You are designing the upper cover of a round floor robot. It takes knocks and carries a lift-out water tank of about 1 kg.

Datum: floor, between the wheels; y rearward, z up.

- Chassis rim: radius 174.2, z 21. Screw posts end at z 52, at (±125, -55) and (±113, 93). Two more screws come from below at (±33, -136), z 67.
- A bumper covers the front up to y 8.7 and slides back 3; above z 65 its inner radius is 159.6, but for two tongues close under the deck, whose slots, 7 wide, slide round this cover's screw bosses at (±33, -136).
- Tank: radius 155.7, behind y -67.6, underside z 57; spigot ø7.9 at (-102, 83), with a sleeve ø10.2 x 5.
- Tank latch: arm 14 wide on the recess's floor, screwed from below at (0, -53); its head, from y -64 back, tips forward and down when pushed.
- Dust bin: x ±80, y 17 to 84, lifts out under the tank; a seal 33 wide and 4.5 thick sits on its back at x -62.
- Wheel hoods: x ±104 to ±150.5, y -30 to 35.5, up to z 67.6.
- Rear: dust duct ø27 at x -62, z 37; fan air at x 66 to 102; receiver window 55 x 21.5, z 47.5; charging plates 12 wide at x ±22, z 22 to 32.5.
- Camera at (0, -88), on two screws at x ±11, z 71; touch keys under the deck at (±27, -88).

Height limit 90. 100,000 a year.

PC-ABS takes furniture knocks better than plain ABS, and one moulding joins outer skin, tank recess and front deck.

The skin is 2.2 mm thick and stops at the bumper's seam. The recess has a radius of 156 mm, 0.3 mm more than the tank, and a 2 mm floor at z 57. Openings in that floor let the bin out and the wheel hoods through, so the tank can sit low and the robot ends at 80 mm. Fingers reach the tank's edge in a closed scoop at each side, 40 mm long, 15 mm wide from that edge and 12 mm deep. The scoops lie in the shoulder behind the seam, because farther forward the bumper stands beside the recess and leaves 159.6 - 155.7 = 3.9 mm at the tank's edge, too little for a finger.

Four cups sink the screw heads below the recess, under the tank, where nobody sees them. A socket takes the tank's spigot and its sleeve, with a hose nipple beneath. Ahead of the tank the deck has a 34 mm seat for the camera's window.

The mould opens upward. One slide at the rear forms the receiver's window, seven exhaust slots and the dust port; two more form the seams behind the bumper.

CAD program (build123d, mm):

```python
"""Top shell."""

import functools
import math
from build123d import *

DRAFT = 1
SLIGHT = 0.6  # draft on ribs and deep walls
WALL = 2  # robot mouldings
ROOT = 0.8  # fillet at the foot of ribs and inner walls
BOSS_D, PILOT_D, CLEAR_D, PILOT_DEPTH = 6.4, 2.15, 3.3, 9  # for 2.9 thread-forming screws
SMALL_BOSS_D, SMALL_PILOT_D, SMALL_CLEAR_D, SMALL_DEPTH = 4.6, 1.6, 2.5, 6.6  # for 2.2 thread-forming screws
HEAD_ROOM_D = 7


def climb(run, angle):
    return run * math.tan(math.radians(angle))


def lean(height, draft=DRAFT):
    return climb(abs(height), draft)


def both(*points):
    """Each point and its twin on the left."""
    return [(side * p[0], *p[1:]) for p in points for side in (-1, 1)]


ROBOT_R, ROBOT_H = 175, 80
SKIN = 2.2
RIM_Z = 21
SHOULDER = (174.2, 73, 7), (158, 77.5)  # corner with its radius, inner edge
TOP_Z = SHOULDER[1][1]
SPLIT_Y = 12  # seam between bumper and top shell
PANEL_TOP = 65
SIDE_WINDOW = 55, 21.5, 5, 47.5, 16
WELL_R, WELL_Y, WELL_Z = 156, -68, 57  # the recess for the clean tank
UNDER_WELL = WELL_Z - WALL
CAMERA_AT, CAMERA_WINDOW_D = (0, -88), 34
KEYS = both((27, -88))
GRIP_ANGLE, GRIP_L, GRIP_W, GRIP_Z = 15, 40, 15, TOP_Z - 12  # finger scoops beside the tank: degrees behind the middle, length, width, floor
LATCH_FRONT = -64
LATCH_ARM, LATCH_SCREW, LATCH_STOP_Z = (7, -46.5, 1.5), (0, -53), 74.7  # the arm's half width, front face and thickness
WHEEL_WELL = 104, 150.5, -37, 73
HOOD_TOWER_Y = -30, 35.5
SHELL_POSTS, SHELL_POST_Z = both((125, -55), (113, 93)), 52
NOSE_TOWERS, NOSE_TOWER_Z = both((33, -136)), 67
PLATE_X = 22
PLATE_W = 12
PLATE_Z = (22, 32.5)
BIN = (-80, 80, 17.2, 84)
PORT_X = -62
PORT_Z = 37
PORT_TUBE_D = 27
SEAL_T = 4.5
VENT_X, VENT_Z = range(66, 103, 6), (27, 42)
TROUGH_Y = 83
SOCKET_AT = (-102, TROUGH_Y)
SOCKET_DEPTH = 7
PORT_SLEEVE = (10.2, 7.3, 5)
SMALL_NIPPLE = (3, 1.3)
NIPPLE_L = 8
ALONG_Y = Plane((0, 0, 0), x_dir=(1, 0, 0), z_dir=(0, -1, 0))  # outlines in (x, z), heights along -y


def facing_up(edges):
    face = Face(Wire(edges))
    return face if face.normal_at().Z > 0 else Face(Wire([e.reversed() for e in reversed(edges)]))


def outline(*corners):
    """A polygon through (x, y), or (x, y, corner radius)."""
    points, runs = [Vector(*c[:2]) for c in corners], []
    for k, (p, c) in enumerate(zip(points, corners)):
        a, b = (points[k - 1] - p).normalized(), (points[(k + 1) % len(points)] - p).normalized()
        radius, half = c[2] if len(c) > 2 else 0, math.radians(a.get_angle(b)) / 2
        back = radius / math.tan(half)
        runs.append((p + a * back, p + (a + b).normalized() * (radius / math.sin(half) - radius), p + b * back) if radius else (p,))
    edges = []
    for run, following in zip(runs, runs[1:] + runs[:1]):
        if len(run) == 3:
            edges.append(Edge.make_three_point_arc(*run))
        if (run[-1] - following[0]).length > 1e-6:
            edges.append(Edge.make_line(run[-1], following[0]))
    return facing_up(edges)


def rect(x0, x1, y0, y1, radius=0):
    (x0, x1), (y0, y1) = sorted((x0, x1)), sorted((y0, y1))
    return outline((x0, y0, radius), (x1, y0, radius), (x1, y1, radius), (x0, y1, radius))


def around(at, width, depth, radius=0):
    return rect(at[0] - width / 2, at[0] + width / 2, at[1] - depth / 2, at[1] + depth / 2, radius)


def segment(radius, y, side, corner=0):
    """The part of a circle behind (side 1) or before (side -1) the chord at y."""
    x = math.sqrt(radius**2 - y**2)
    face = facing_up([Edge.make_three_point_arc((x, y), (0, side * radius), (-x, y)), Edge.make_line((-x, y), (x, y))])
    return face.fillet_2d(corner, face.vertices()) if corner else face


def prism(face, start, end, draft=DRAFT, plane=Plane.XY):
    """The outline at height start, drawn to height end, leaning inward by the draft."""
    rise = Vector(0, 0, abs(end - start))
    solid = Solid.extrude_taper(face, rise, draft) if draft else Solid.extrude(face, rise)
    return (solid if end > start else solid.mirror(Plane.XY)).moved(plane.location * Pos(0, 0, start))


def cone(at, d, start, end, draft=DRAFT, plane=Plane.XY):
    """A round pin, d across at height start."""
    rise = abs(end - start)
    solid = Solid.make_cone(d / 2, d / 2 - lean(rise, draft), rise) if draft else Solid.make_cylinder(d / 2, rise)
    return solid.moved(plane.location * Pos(at[0], at[1], start) * Rot(0 if end > start else 180, 0, 30))


def turned(*profile, arc=360, start=0):
    """A body of revolution about z from corners (r, z)."""
    return Solid.revolve(outline(*profile).moved(Rot(0, 0, start) * Rot(90, 0, 0)), arc, Axis.Z)


def each(things):
    return things if isinstance(things, list) else [things]


def pad(faces, start, end, draft=DRAFT, plane=Plane.XY):
    add([prism(f, start, end, draft, plane) for f in each(faces)])


def pocket(faces, mouth, floor, draft=DRAFT, plane=Plane.XY):
    add([prism(f, mouth, floor, draft, plane) for f in each(faces)], mode=Mode.SUBTRACT)


def boss(points, d, start, end, draft=SLIGHT, plane=Plane.XY):
    """Round bosses, d across at their free end."""
    add([cone(p, d + 2 * lean(end - start, draft), start, end, draft, plane) for p in each(points)])


def bore(points, d, mouth, floor, draft=0, plane=Plane.XY):
    """Round holes, d across at their floor."""
    add([cone(p, d + 2 * lean(floor - mouth, draft), mouth, floor, draft, plane) for p in each(points)], mode=Mode.SUBTRACT)


def cut(solids):
    add(solids, mode=Mode.SUBTRACT)


def block(x0, x1, y0, y1, z0, z1, radius=0):
    return prism(rect(x0, x1, y0, y1, radius), z0, z1, 0)


def edges_at(shape, height, plane=Plane.XY):
    return [e for e in shape.edges() if all(abs(plane.to_local_coords(e @ t).Z - height) < 1e-3 for t in (0, 0.5, 1))]


def rounded(solid, height, radius, plane=Plane.XY):
    """The solid with its edges at that height rounded."""
    return solid.fillet(radius, edges_at(solid, height, plane))


def rooted(solid, foot, radius=ROOT):
    """A wall or boss with a fillet round its foot at that height."""
    box = solid.bounding_box()
    floor = block(box.min.X - 5, box.max.X + 5, box.min.Y - 5, box.max.Y + 5, foot, foot - math.copysign(1, box.center().Z - foot))
    standing, rim = solid + floor, edges_at(floor, foot)
    return standing.fillet(radius, [e for e in edges_at(standing, foot) if all((e @ 0.5 - r @ 0.5).length > 1 for r in rim)]) - floor


def pilots(points, top, way, small=False, plane=Plane.XY):
    d, depth = (SMALL_PILOT_D, SMALL_DEPTH) if small else (PILOT_D, PILOT_DEPTH)
    bore(points, d, top, top - way * depth, SLIGHT, plane)


def screw_post(points, foot, top, through=None, small=False, plane=Plane.XY):
    """Screw bosses; tall ones are cored out from the far side of the wall (through) up to their pilot holes."""
    way = math.copysign(1, top - foot)
    boss(points, SMALL_BOSS_D if small else BOSS_D, foot, top, plane=plane)
    pilots(points, top, way, small, plane)
    if through is not None:
        bore(points, 2.4 if small else 3.6, through, top - way * ((SMALL_DEPTH if small else PILOT_DEPTH) + 1.5), SLIGHT, plane)


def screw_well(points, face, seat, thick=WALL, plane=Plane.XY):
    """Cups that sink screw heads from a wall's face down to a seat."""
    way = math.copysign(1, seat - face)
    boss(points, HEAD_ROOM_D + 3.6, face + way * 0.5, seat + way * thick, plane=plane)
    bore(points, HEAD_ROOM_D, face, seat, SLIGHT, plane)
    bore(points, CLEAR_D, seat, seat + way * thick, plane=plane)


@functools.cache
def skin(inset=0):
    """The robot's white outside, or a copy so far inside it."""
    (corner_r, corner_z, radius), (inner_r, inner_z) = SHOULDER
    slope = (inner_z - corner_z) / (corner_r - inner_r)
    top = lambda r: inner_z + (inner_r - r) * slope - inset * math.hypot(1, slope)
    low = RIM_Z - (1 if inset else 0)
    side = lambda z: ROBOT_R - inset - (ROBOT_R - corner_r) * (z - RIM_Z) / (corner_z - RIM_Z)
    return turned((0, low), (side(low), low), (side(top(corner_r - inset)), top(corner_r - inset), radius - inset), (150, top(150)), (0, top(150)), start=SEAM_ANGLE)


SEAM_ANGLE = 3.4  # inside the gap between bumper and top shell


def facing(angle):
    """Outlines in (across, z), heights outward, at an angle from the nose."""
    return Plane(Rot(0, 0, angle) * ALONG_Y.location)


def window_opening(window, angle, grow=0, reach=ROBOT_R + 3):
    width, height, corner, middle, bevel = window
    grow += lean(reach - ROBOT_R, bevel)
    return prism(around((0, middle), width + 2 * grow, height + 2 * grow, corner + grow), reach, 164, bevel, facing(angle))


def rear_openings(reach=ROBOT_R + 3):
    """Receiver window, exhaust slots and emptying port."""
    slots = [prism(rect(x - 1.6, x + 1.6, *VENT_Z, 1.2), -reach, -130, 0, ALONG_Y) for x in VENT_X]
    return [window_opening(SIDE_WINDOW, 180, reach=reach), *slots, cone((PORT_X, PORT_Z), PORT_TUBE_D - 3, -reach, -150, 0, ALONG_Y)]


def before_seam():
    return prism(rect(-200, 200, -200, SPLIT_Y + 0.3), ROBOT_H, 0, SLIGHT)


def beside_tank(inner, outer, half, corner=0):
    """Outlines at the finger scoops, right and left, between two distances from the middle."""
    return [rect(inner, outer, -half, half, corner).rotate(Axis.Z, a) for a in (GRIP_ANGLE, 180 - GRIP_ANGLE)]


CAMERA_SCREWS, CAMERA_Z = both((11, CAMERA_AT[1])), 71


def water_socket(at, face, thick, nipple, plane=Plane.XY):
    """A cup for a spigot, with the seat of a sealing sleeve in it and a hose nipple under it."""
    floor, (outside, inside) = face - SOCKET_DEPTH, nipple
    boss(at, PORT_SLEEVE[0] + 3.4, face - thick, floor - 1.8, plane=plane)
    boss(at, outside, floor - 1.8, floor - 1.8 - NIPPLE_L, plane=plane)
    bore(at, PORT_SLEEVE[0] + 0.04, face, floor, SLIGHT, plane)
    bore(at, inside, floor, floor - 1.8 - NIPPLE_L, SLIGHT, plane)


PORT_SEAL = (33, 31, 10), (25, 23, 6), SEAL_T

outer_r = SHOULDER[1][0]
with BuildPart() as shell:
    add(skin())
    cut(skin(SKIN))
    cut([before_seam(), cone((0, 0), 2 * (outer_r - 1), PANEL_TOP, ROBOT_H + 1, 0)])
    cut(rear_openings())
    pocket([rect(x - PLATE_W / 2 - 0.7, x + PLATE_W / 2 + 0.7, 165, 180) for x in (-PLATE_X, PLATE_X)], RIM_Z, PLATE_Z[1] + 1)
    add(rounded(prism(segment(outer_r, WELL_Y - WALL, 1), TOP_Z, UNDER_WELL), UNDER_WELL, WALL))
    fillet([e for e in shell.edges() if e.length > outer_r and PANEL_TOP < (p := e @ 0.5).Z < TOP_Z - 1 and abs(math.hypot(p.X, p.Y) - outer_r) < 1], WALL / 2)  # under the shoulder
    add(turned((0, TOP_Z), (outer_r, TOP_Z), (outer_r - 0.04, ROBOT_H, 1.5), (0, ROBOT_H), start=90) & block(-200, 200, -200, WELL_Y, 0, 100))  # front deck
    add(rooted(prism(rect(-150, 150, WELL_Y - WALL, WELL_Y), TOP_Z, TOP_Z - WALL), TOP_Z) & cone((0, 0), 2 * WELL_R, PANEL_TOP, ROBOT_H, 0))  # under the deck
    add([prism(f, TOP_Z, GRIP_Z - WALL) & skin(1) for f in beside_tank(WELL_R - 1, ROBOT_R, GRIP_L / 2 + WALL)])  # floor and ends of the finger scoops
    cut(rounded(prism(segment(WELL_R, WELL_Y, 1), TOP_Z, WELL_Z), WELL_Z, WALL / 2))
    cut([rounded(prism(f, ROBOT_H, GRIP_Z), GRIP_Z, WALL / 2) for f in beside_tank(WELL_R - 6, WELL_R + GRIP_W, GRIP_L / 2, 3)])  # open toward the tank
    pocket(rect(BIN[0] - 0.5, BIN[1] + 0.5, BIN[2] - 0.5, BIN[3] + 0.5, 5), WELL_Z, UNDER_WELL, 0)
    pocket(around((PORT_X, BIN[3]), PORT_SEAL[0][0] + 2, 2 * SEAL_T + 1.4, 1.5), WELL_Z, UNDER_WELL, 0)  # the bin's seal passes here
    pocket([rect(side * (WHEEL_WELL[0] - 0.3), side * (WHEEL_WELL[1] + 0.3), HOOD_TOWER_Y[0] - 0.7, HOOD_TOWER_Y[1] + 0.7, 6) for side in (-1, 1)], WELL_Z, UNDER_WELL, 0)
    screw_well(SHELL_POSTS, WELL_Z, SHELL_POST_Z + WALL)
    screw_post(NOSE_TOWERS, TOP_Z, NOSE_TOWER_Z)
    bore(LATCH_SCREW, SMALL_CLEAR_D, WELL_Z, UNDER_WELL)
    pad([around((side * (LATCH_ARM[0] + 0.8), LATCH_SCREW[1]), 1.4, 8) for side in (-1, 1)], WELL_Z, WELL_Z + WALL, 0)  # keep the latch square
    pad(rect(-1, 1, WELL_Y - 0.5, LATCH_FRONT + 1), WELL_Z, LATCH_STOP_Z, SLIGHT)  # and stop its head
    bore(CAMERA_AT, CAMERA_WINDOW_D, ROBOT_H, ROBOT_H - 1.2)
    bore(CAMERA_AT, 14, ROBOT_H, TOP_Z)
    screw_post(CAMERA_SCREWS, TOP_Z, CAMERA_Z, small=True)
    bore(KEYS, 7, ROBOT_H, ROBOT_H - 0.3)  # touch keys
    water_socket(SOCKET_AT, WELL_Z, WALL, SMALL_NIPPLE)

result = shell.part
```
